In a 51.2 V vehicle's cabinet, a bar shares out the battery's current: 300 A steadily and 600 A for short times. Two such bars are used in each vehicle, one for each pole, so 40 a year. Each is screwed to two insulators with M6 threads, 286 mm apart. It takes one 95 mm² cable with an M10 lug 28 mm wide, five 25 mm² cables with M8 lugs 18 wide, and one thin lead with an M8 lug. On the positive side square fuses, 22 mm wide, lie under the six smaller lugs, which there have 10.5 mm holes for an insulating bush of M8 bore. The joints must stay tight through vibration, and a cable must come off without loosening its neighbours.

Every cable gets a stud of its own, so one can be removed alone. Seven studs at 36 mm pitch fit between the insulators and leave 14 mm between neighbouring fuses.

The bar is flat copper, 30 x 8 mm, sawn to 316 and drilled in a jig. Its tightest section is at the M10 hole: (30 − 10) x 8 = 160 mm², so 300 A makes 1.9 A/mm². Over the 216 mm between the end studs it loses under 2 W.

Copper threads would strip if nuts pulled on them. The studs are therefore bolts put in from behind: their heads take the pull, and the tapped holes only keep them in place while a nut is off. Six holes are M8, and the last, at one end, is M10 for the battery's cable. Plain 6.6 mm holes take the insulators' screws.

CAD program (FreeCAD, mm):

```python
"""Busbar. Its studs are bolts from behind: their heads take the nuts' pull, and the copper's threads only keep them in place."""

import FreeCAD as App
import Part
from FreeCAD import Vector

BUSBAR, BUSBAR_FOOT, BUSBAR_TAPS = (316, 30, 8), 143, [36 * k for k in range(-3, 4)]
CLEAR = {3: 3.4, 4: 4.5, 5: 5.5, 6: 6.6, 8: 9, 10: 11, 12: 13.5, 16: 17.5, 20: 22}


def sides(v):
    return (-v, v)


def cut_holes(shape, patterns):
    """Drilled and tapped holes."""
    holes = [Part.makeCylinder(d / 2, BUSBAR[2], Vector(x, y, 0)) for spots, d in patterns for x, y in spots]
    return shape.cut(holes)


BUSBAR_FEET = [(x, 0) for x in sides(BUSBAR_FOOT)]
BUSBAR_HOLES = [([(x, 0) for x in BUSBAR_TAPS[:-1]], 8), ([(BUSBAR_TAPS[-1], 0)], 10),
                (BUSBAR_FEET, CLEAR[6])]

bar = Part.makeBox(*BUSBAR, Vector(-BUSBAR[0] / 2, -BUSBAR[1] / 2, 0))
bar = cut_holes(bar, BUSBAR_HOLES)

result = bar
Part.show(result)
```
